Our greenhouse robot changes rows on wheels that swing down on two rockers. Each rocker turns on a fixed 20 mm shaft, held at both ends; please design the piece that holds one end.

Take the shaft's axis as datum. The frame tube above is 60 wide and 120 high with 6 mm corners, and its underside is 78 mm above the axis. The piece joins the tube's outer face. The rocker's bush flange ends 1 mm inboard of that face. Behind the axis, a 160 mm wheel swings on a 151 mm arm from 8° above level to 19° below; its inner side is 6 mm outboard of the face. Stay within 50 mm below the axis, to clear pipes.

Lifting the robot loads the worst end with 3.3 kN. A stalled actuator makes that 6.3 kN, horizontal. Floors are wet. We need 100 a year.

The load lies in one plane, so a flat plate does the job. I cut it by laser from 8 mm S235 and weld it to the tube's outer face, which it overlaps by 45 mm.

The plate is 56 mm wide round the shaft and widens to 90 mm at the tube's underside, because the horizontal load bends it most where it meets the tube. The tube's rounded corner puts that 6 mm above the underside: 6300 N × 84 mm / (8 × 90²/6) mm³ = 49 MPa, against a yield of 235. In the bore the pressure is 6300/(20 × 8) = 39 MPa, low for a shaft that doesn't turn.

The lower end is a 28 mm radius about the axis, well inside the 50 mm limit, and the whole plate stays more than 30 mm from the wheel. The top corners have 8 mm radii.

Welding pulls a plate out of place, so the laser cuts the bore at 19 mm, and it is reamed to the drawn 20 mm afterwards, in line with the hanger at the shaft's other end. Against the wet, the plate is then painted with the frame; the bore is masked, and greased when the shaft goes in.

The part in build123d (millimetres):

```python
"""Rocker hanger."""

from build123d import *

DECK_T = 3
DECK_Z = 316
RAIL_H = 120
FRAME_TOP = DECK_Z - DECK_T
RAIL_Z = FRAME_TOP - RAIL_H
PLATE_T = 8
PIVOT_Z = 115
PIVOT_D = 20


def both_halves(points):
    """A symmetric outline from its +x half, which runs away from the middle line and back."""
    return [*points, *[(-x, y) for x, y in reversed(points)]]


with BuildPart() as hanger:
    with BuildSketch() as outline:
        Polygon(*both_halves([(28, 0), (45, RAIL_Z - PIVOT_Z), (45, RAIL_Z - PIVOT_Z + 45)]), align=None)
        fillet(outline.vertices().group_by(Axis.Y)[-1], 8)
        Circle(28)
        Circle(PIVOT_D / 2, mode=Mode.SUBTRACT)
    extrude(amount=PLATE_T)

result = hanger.part
```
